This shaft carries the whole rotor of a turbomolecular pump at 37,800 rpm and up to 120 °C. Heights in mm from the ball bearing's underside:

- 0–8: bearing, bore 12; below it an M8 × 1 nut, 16 high.
- 39–75: motor magnet, whose bore, 18, must not touch the shaft; its top end meets a shoulder. Its sleeve, bore 26.97, reaches 90 and drives the shaft with 0.33 N m.
- 90–101.5: fixed cover, bore 29.4; gap 0.4.
- 109.75–229.75: nine aluminium discs. Six have bore 30 (60 mm together), two 38 (34 mm), the top one 46 (26 mm). Bores open up to 0.09 at speed. An M30 × 1 nut, 6.5 high, clamps them from below; it has twelve M3 threads for balancing screws.
- 207–227: five magnet rings, 38 × 30, inside the shaft, with a 6 mm closing ring above.
- 195: shoulder of a pin, 8.04 × 12, pointing down, bored through so that gas can pass.
- Fixed parts, 28 across, reach down inside to 198.
- Axial load 310 N; high vacuum, no trapped gas; must allow balancing.
- 600 a year.

The discs are aluminium, so the shaft is too. With 7075-T6 the shrink fits hardly change when the whole rotor warms. It is turned.

The disc seats step up, 30.12, 38.12 and 46.12 mm, so the larger discs pass freely over the smaller seats. Each disc grips its own seat by 0.12 mm, more than the 0.09 mm it loses at speed. A 62 mm collar stops the pack.

Under the motor magnet the neck is 17.8 mm, 0.1 mm clear all round. Above it a 27.02 mm land grips the sleeve by 0.05 mm. The top is a 37.9 mm cup for the magnet rings, over a 30 mm well that clears the fixed parts.

Cross holes of 2 mm vent the steps into the hollow centre. Twelve M3 threads in the collar take balancing screws; those in the nut give the second plane.

The part in build123d (millimetres):

```python
"""Shaft."""

from collections import namedtuple
from math import dist
from build123d import *

BODY_Z = 82
HOUSING_Z = 229
EDGE_BREAK = 0.3  # on edges that a hand meets
Thread = namedtuple("Thread", "d pitch seal cord", defaults=(0, 1.5))  # seal, cord: its O-ring
M3 = Thread(3, 0.5)
M8F = Thread(8, 1, 8)
M30F = Thread(30, 1)
Stage = namedtuple("Stage", "rotor stator root count span seat")
INLET, MIDDLE, OUTLET = Stage(14, 9.5, 44, 16, 16, 23), Stage(8, 6.5, 56, 28, 9.5, 19), Stage(4, 3.5, 74, 44, 7.5, 15)
SHRINK_FIT = 0.12  # on the diameter, matched within 0.01; the discs go on at 120 C, over a shaft chilled in liquid nitrogen
ROW_GAP = 1.25
HUB_RISE = 3
SPIGOT_H = 7
STACK = [OUTLET] * 5 + [MIDDLE] * 2 + [INLET]


def pitch(stage):
    return stage.rotor + stage.stator + 2 * ROW_GAP


STACK_H = SPIGOT_H + sum(map(pitch, STACK))
BEARING = (12, 28, 8)
BEARING_Z = 36
CORE_H = 30
CORE_Z = 78
MOTOR_MAGNET = (27, 18, 36)
SLEEVE_R = 14.3
SLEEVE_H, SLEEVE_SEAT, MAGNET_ROOM = 51, 27.02, 0.1  # the sleeve alone carries the magnet, whose bore leaves the warm shaft room to grow
RUNNING_MAGNET = (38, 30, 4)
CUP_FIT = 0.1
ROTOR_NUT_H = 6.5
SHAFT_Z = BODY_Z + BEARING_Z  # the shaft is measured from the ball bearing's underside
MAGNET_Z = CORE_Z - BEARING_Z + (CORE_H - MOTOR_MAGNET[2]) / 2
COLLAR_Z = HOUSING_Z + STACK_H + HUB_RISE - ROW_GAP - SHAFT_Z
UPPER_STEP = COLLAR_Z - pitch(INLET) + 0.3
LOWER_STEP, PACK_Z = UPPER_STEP - STACK.count(MIDDLE) * pitch(MIDDLE), COLLAR_Z - sum(map(pitch, [OUTLET, *STACK]))
CUP_FLOOR = 195
CUP_LEDGE = 207
SHAFT_TOP = 233
COLLAR_R = 31


def radial(angle, r, z, side=0):
    """A place whose z points away from the pump's axis and whose y points up."""
    return Rot(0, 0, angle) * Plane((r, side, z), x_dir=(0, 1, 0), z_dir=(1, 0, 0)).location


def around(r, z, angles):
    return [Rot(0, 0, a) * Pos(r, 0, z) for a in angles]


Drilling = namedtuple("Drilling", "places d depth thread tapped flat lead_in", defaults=(None, 0, False, None))


def tapped(places, thread, depth, beyond=3):
    return Drilling(places, round(thread.d - thread.pitch, 1), depth + beyond, thread, depth)


PIN_HOLE, SHAFT_VENT = Drilling([Pos(0, 0, CUP_FLOOR)], 8, 15), Drilling([Pos(0, 0, CUP_FLOOR)], 6.5, 25)
STEP_VENTS = [Drilling([radial(a, stage.seat, z + 2) for a in (90, 270)], 2, 18) for stage, z in ((MIDDLE, LOWER_STEP), (INLET, UPPER_STEP))]
COLLAR_HOLES, ROTOR_NUT_HOLES = ([tapped(around(r, z, range(15, 360, 30)), M3, depth, 1)] for r, z, depth in ((27, SHAFT_TOP, 4.5), (19.5, ROTOR_NUT_H, 7.5)))


def drill(table):
    """Cuts a table of holes into the part that is being built."""
    for hole in table:
        r = hole.d / 2
        mouth = [(hole.thread.d / 2, 0), (hole.thread.d / 2, -hole.tapped), (r, -hole.tapped)] if hole.thread else [(r, 0)]
        mouth = [(r + hole.lead_in[0], 0), (r, -hole.lead_in[1])] if hole.lead_in else mouth
        point = 0 if hole.flat or r > 13 else 0.6 * r
        cutter = Solid.revolve(half_section((0, 0), *mouth, (r, -hole.depth), (0, -hole.depth - point)), 360, Axis.Z)
        add([place * cutter for place in hole.places], mode=Mode.SUBTRACT)


def break_corners(section, corners):
    chamfer([v for v in section.vertices() if any(dist((v.X, v.Y), corner) < 0.01 for corner in corners)], EDGE_BREAK)


def half_section(*corners, broken=()):
    """The half section of a round piece, from (radius, z) corners."""
    with BuildSketch(Plane.XZ, mode=Mode.PRIVATE) as section:
        Polygon(*corners, align=None)
        if broken:
            break_corners(section, broken)
    return section.sketch.face()


def stud(thread, length):
    """A male thread under a shoulder at z = 0, from its chamfered tip to its relief."""
    r, root, relief = thread.d / 2, round(thread.d / 2 - 0.75 * thread.pitch, 1), 2 if thread.pitch <= 1 else 2.5
    return [(root, -length), (r, r - root - length), (r, -relief), (root, -relief), (root, 0)]


journal, neck, magnet_top = BEARING[0] / 2 + 0.001, MOTOR_MAGNET[1] / 2 - MAGNET_ROOM, MAGNET_Z + MOTOR_MAGNET[2]
land, land_top = SLEEVE_SEAT / 2, MAGNET_Z + SLEEVE_H + 0.5
cup, well = (RUNNING_MAGNET[0] - CUP_FIT) / 2, RUNNING_MAGNET[1] / 2  # the inlet disc's fit closes the cup by a further 0.08
low, middle, high = (stage.seat + SHRINK_FIT / 2 for stage in (OUTLET, MIDDLE, INLET))
nut_thread = [(max(r, SLEEVE_R), z + PACK_Z + 0.3) for r, z in stud(M30F, ROTOR_NUT_H + 1)]
with BuildPart() as shaft:
    revolve(half_section((0, -12.5), *[(r, z + 0.5) for r, z in stud(M8F, 13)], (journal - 0.3, 0.5), (journal, 1),
                         (journal, BEARING[2]), (8, BEARING[2]), (8, MAGNET_Z - 2), (neck, MAGNET_Z), (neck, magnet_top),
                         (land - 0.3, magnet_top), (land, magnet_top + 1), (land, land_top), (SLEEVE_R, land_top),
                         *nut_thread, (low - 0.3, PACK_Z + 0.3), (low, PACK_Z + 1), (low, LOWER_STEP),
                         (middle - 0.5, LOWER_STEP), (middle, LOWER_STEP + 3.5), (middle, UPPER_STEP),
                         (high - 0.5, UPPER_STEP), (high, UPPER_STEP + 3.5), (high, COLLAR_Z), (COLLAR_R, COLLAR_Z), (COLLAR_R, SHAFT_TOP),
                         (cup + 0.3, SHAFT_TOP), (cup, SHAFT_TOP - 1), (cup, CUP_LEDGE), (well, CUP_LEDGE), (well, CUP_FLOOR), (0, CUP_FLOOR)))
    drill([PIN_HOLE, SHAFT_VENT, *STEP_VENTS, *COLLAR_HOLES])

result = shaft.part
```
